A 6 kg starting battery, 181 long, 77 wide and 165 high, stands beside a diesel engine on a flat steel bed and must not wander under vibration and 3 g jolts. From the battery's centre, x lengthwise and y across, two M8 bolts at x ±98.7, y -14 come down from a strap over its top into nuts in the bed; the bed reaches x ±133 and y -50, and the engine's feet begin at y 58. Acid damp, oil and rain reach the place, and 300 are needed a year.

The strap holds the battery down, so the tray only has to stop it from sliding: 6 × 9.81 × 3 = 177 N. Two low side walls do that, and the bolts themselves stand close to the battery's ends.

It is a channel of 2 mm DC01 with two folds, open at both ends so that water runs out. The walls are 28 mm high, enough to catch the battery's foot and low enough to lift it over. They stand 81.6 mm apart inside, which leaves 2.3 mm on each side for a swollen case.

The floor is 221 mm long and reaches 20 mm past the battery at each end, where 9 mm holes take the strap's bolts. So the same two bolts clamp tray and battery, and no others are needed. The piece is laser-cut, folded and powder coated against the damp.

CAD program (OpenSCAD, mm):

```openscad
// Start battery tray.

$fn = 96;

SIDES = [-1, 1];  // the two ends, along x
START_BATTERY = [181, 77, 165];
TRAY_T = 2;
START_FOOT = 20;
START_BOLT = 8.2;
START_STRAP_Y = -14;
CLEAR_8 = 9;
TRAY_H = 28;
eps = 0.01;

length = START_BATTERY[0];
width = START_BATTERY[1] + 4;
foot = START_FOOT;
bolt = START_BOLT;
bolt_y = START_STRAP_Y;

w = width / 2 + TRAY_T + 0.3;
half = length / 2 + foot;

// A section from bottom to top, with its two lower corners rounded.
module trough(w, bottom, top, r) {
    hull() {
        for (s = SIDES)
            translate([s * (w - r), bottom + r])
                circle(r);
        translate([-w, bottom + r])
            square([2 * w, top - bottom - r]);
    }
}

// The section of the bent sheet; r is the inside radius.
module folded(t, r) {
    difference() {
        trough(w, 0, TRAY_H, r + t);
        trough(w - t, t, TRAY_H + eps, r);
    }
}

difference() {
    rotate([90, 0, 90])
        linear_extrude(2 * half, center = true)
            folded(TRAY_T, TRAY_T);
    for (s = SIDES)
        translate([s * (length / 2 + bolt), bolt_y, -eps])
            cylinder(d = CLEAR_8, h = TRAY_T + 2 * eps);
}
```
